In a pump's pressure valve, a solenoid's pointed 4 mm needle closes a hole in this part and so holds the pressure below it, up to 280 bar; the needle can hold 35 N. The part sits in a 12 mm bore. Measured down from the solenoid's flat nose, which backs it and has a drained 9 mm recess, a spring of 8.5 mm outside diameter pushes up at 8 mm with 55 N. The spring stands on the 11 mm head of a spool, whose top lies at 21.5 mm and may rise 1.6 mm, no more. Once the solenoid is unscrewed, the part should come out without a puller. 400 a year, in mineral oil.

The needle's 35 N sets the hole. At 1.2 mm across, 280 bar pushes with 32 N; 1.3 mm would already give 37 N and the needle would open too soon.

I make the part a plain cylinder, 11.97 mm across, that slips into the bore. Oil and spring press it against the nose, so it needs no thread, and the spring lifts it when the solenoid is gone. A groove 9.6 mm across takes an O-ring of 1.5 mm cord, squeezed to 1.2 mm.

The spring bears under the 8 mm thick end. Below that, a skirt 11 mm outside and 9 mm inside surrounds the spring and ends 19.9 mm from the nose, where it stops the spool after its 1.6 mm. Pressure is equal on both sides of the skirt, so a 1 mm wall is enough.

The needle would wear a soft edge: 42CrMo4, turned, hardened, and lapped to a sharp seat.

CAD program (OpenSCAD, mm):

```openscad
// Pilot seat. The main spring holds it against the solenoid's nose, and lifts it out once that is unscrewed.
// z points up, toward the solenoid, whose nose lies at z = 49.5.

$fn = 96;

eps = 0.01;
FIT = 0.03;
SPOOL_STROKE = 1.6;
MAIN_HEAD = [11, 2];
MAIN_FLOOR_Z = 26;
PILOT_SEAT_D = 12;
PILOT_SEAT_Z = [41.5, 49.5];
PILOT_SKIRT = [9, 11];
PILOT_GROOVE = [9.6, 2];
PILOT_RING_Z = 46;
PILOT_HOLE = 1.2;
MAIN_TOP = MAIN_FLOOR_Z + MAIN_HEAD[1];
SKIRT_END_Z = MAIN_TOP + SPOOL_STROKE;

// Half section of the outside, from (diameter, z) corners.
module outside(points) {
    polygon(concat(
        [[0, points[0][1]]],
        [for (p = points) [p[0] / 2, p[1]]],
        [[0, points[len(points) - 1][1]]]
    ));
}

// Half section of a groove with floor diameter d.
module groove(d, top, bottom) {
    translate([d / 2, bottom])
        square([d, top - bottom]);
}

// Half section of a hole on the axis.
module bore(d, top, bottom) {
    translate([-eps, bottom])
        square([d / 2 + eps, top - bottom]);
}

PILOT_SEAT = [  // its skirt stops the main spool
    [PILOT_SEAT_D - FIT, PILOT_SEAT_Z[1]],
    [PILOT_SEAT_D - FIT, PILOT_SEAT_Z[0]],
    [PILOT_SKIRT[1], PILOT_SEAT_Z[0] - 1],
    [PILOT_SKIRT[1], SKIRT_END_Z],
];

rotate_extrude()
    difference() {
        outside(PILOT_SEAT);
        groove(PILOT_GROOVE[0], PILOT_RING_Z + PILOT_GROOVE[1] / 2, PILOT_RING_Z - PILOT_GROOVE[1] / 2);
        bore(PILOT_SKIRT[0], PILOT_SEAT_Z[0], SKIRT_END_Z - eps);
        bore(PILOT_HOLE, PILOT_SEAT_Z[1] + eps, SKIRT_END_Z - eps);
    }
```
